A battery has to be held inside a dry tube of 202 mm bore. Measure along the tube from the end cap's inner face, and up from the tube's axis.

- The cap has two M4 threads, 30 mm to each side and 42 mm below the axis. Its hollow spigot, 188 mm inside, reaches 22 mm into the tube.
- The far end, at 460 mm, carries a guide disc on two M4 screws at the same places.
- The battery is 190 × 110 × 70 mm and weighs 3 kg. Its middle is at 190 mm and its underside 62 mm below the axis. Two 8 mm pegs, 3 mm long, stand under it, 70 mm before and behind the middle.
- A strap over it ends in M4 screws at 190 mm, 66.5 mm to each side.
- A leak probe's lead comes up at 330 mm through a grommet that needs a 13 mm hole.

Dry air; two a year.

A flat shelf with both ends folded up does all of this in one piece. It is laser cut from 4 mm 5052, which bends without cracking at a 5 mm inside radius. Dry air needs no finish.

The thickness gives the M4 threads for strap and disc enough depth, so there are no nuts to reach. If its ends only rested, the shelf would sag about 1 mm under 30 N.

At 146 mm wide, its lower corners stay 2.6 mm off the bore. That is too wide for the cap's spigot, so the first 28 mm are necked to 100 mm. The far end is necked too, before its fold.

Two slots, 9 × 8.4 mm, take the battery's pegs and stop it sliding; their extra length allows for the pegs' spacing. The 30 mm flanges put the screws 20 mm above the shelf.

CAD program (FreeCAD, mm):

```python
"""Aft tray."""

import FreeCAD as App
import Part
from FreeCAD import Vector

HULL_R = 140
SHEET, BEND_R = 4, 5
TRAY_Z, TRAY_W, TRAY_END_W, TRAY_NECK, TRAY_BOLT_Y = -62, 146, 100, 28, 30
RACK_FLANGE, RACK_BOLT_UP = 30, 20
RACKS_LENGTH = (460, 332)
PACKS_U = (190, 190)
PEG_D = 8
PEG_OFF = 70
STRAP_BOLT_Y = 66.5
PROBE_HOLES_U = (330, 40)
DECK_WAY_D = 13
CLEAR = {3: 3.4, 4: 4.5, 5: 5.5, 6: 6.6, 8: 9}
DOWN = (0, 0, -1)


def drill(shape, holes):
    """Holes through the sheet, each given as (at, along, d)."""
    tools = []
    for at, along, d in holes:
        along = Vector(*along)
        tools.append(Part.makeCylinder(d / 2, SHEET + 1.5, Vector(*at) - along, along))
    return shape.cut(tools)


def trough(x0, x1, bottom, top, wide, radius):
    """A block with its two lower cross edges rounded."""
    block = Part.makeBox(x1 - x0, 2 * wide, top - bottom, Vector(x0, -wide, bottom))
    edges = [e for e in block.Edges
             if abs(e.CenterOfMass.z - bottom) < 0.001 and abs(e.CenterOfMass.y) < 0.001]
    return block.makeFillet(radius, edges)


def both_sides(half):
    """An outline that is symmetric about its first axis."""
    return [*[(u, -v) for u, v in half], *half[::-1]]


def slot(u, y, long, across):
    r, s = across / 2, (long - across) / 2
    z = -HULL_R
    a, b = Vector(u - s, y - r, z), Vector(u + s, y - r, z)
    c, d = Vector(u + s, y + r, z), Vector(u - s, y + r, z)
    wire = Part.Wire([
        Part.LineSegment(a, b).toShape(),
        Part.Arc(b, Vector(u + s + r, y, z), c).toShape(),
        Part.LineSegment(c, d).toShape(),
        Part.Arc(d, Vector(u - s - r, y, z), a).toShape(),
    ])
    return Part.Face(wire).extrude(Vector(0, 0, 2 * HULL_R))


TRAY_BOLTS = [(y, TRAY_Z + RACK_BOLT_UP) for y in (-TRAY_BOLT_Y, TRAY_BOLT_Y)]
STRAP_SCREWS = [(PACKS_U[0], y) for y in (-STRAP_BOLT_Y, STRAP_BOLT_Y)]


def shelf_threads(length, top, bolts, places, size):
    """Threads for what stands on a shelf, and for the guide disc on its far flange."""
    return [*[((u, y, top), DOWN, size) for u, y in places],
            *[((length, y, z), (-1, 0, 0), 4) for y, z in bolts]]


TRAY_WAYS = [((PROBE_HOLES_U[0], 0, TRAY_Z), DOWN, DECK_WAY_D)]
TRAY_HOLES = shelf_threads(RACKS_LENGTH[0], TRAY_Z, TRAY_BOLTS, STRAP_SCREWS, 4) + TRAY_WAYS


def shelf(length, top, wide, end_wide, neck, bolts, ways):
    """A sheet with both ends folded up: one is screwed to the port cap, the other carries the guide disc."""
    lip = top + RACK_FLANGE
    step = length - SHEET - BEND_R - 4
    sheet = trough(0, length, top - SHEET, lip, wide, BEND_R + SHEET)
    sheet = sheet.cut(trough(SHEET, length - SHEET, top, lip + 1, wide + 1, BEND_R))

    points = both_sides([(-1, end_wide / 2), (neck, end_wide / 2), (neck, wide / 2),
                         (step, wide / 2), (step, end_wide / 2), (length + 1, end_wide / 2)])
    wire = Part.makePolygon([Vector(u, v, -HULL_R) for u, v in points + points[:1]])
    outline = Part.Face(wire).extrude(Vector(0, 0, 2 * HULL_R))
    corners = [e for e in outline.Edges
               if abs(e.CenterOfMass.z) < 0.001 and 0 < e.CenterOfMass.x < length]
    outline = outline.makeFillet(3, corners)

    plate = sheet.common(outline)
    plate = plate.cut([slot(*way) for way in ways])  # for the pack's pegs
    return drill(plate, [((0, y, z), (1, 0, 0), CLEAR[4]) for y, z in bolts])


ways = [(PACKS_U[0] + s * PEG_OFF, 0, PEG_D + 1, PEG_D + 0.4) for s in (1, -1)]
plate = shelf(RACKS_LENGTH[0], TRAY_Z, TRAY_W, TRAY_END_W, TRAY_NECK, TRAY_BOLTS, ways)

result = drill(plate, TRAY_HOLES)
Part.show(result)
```
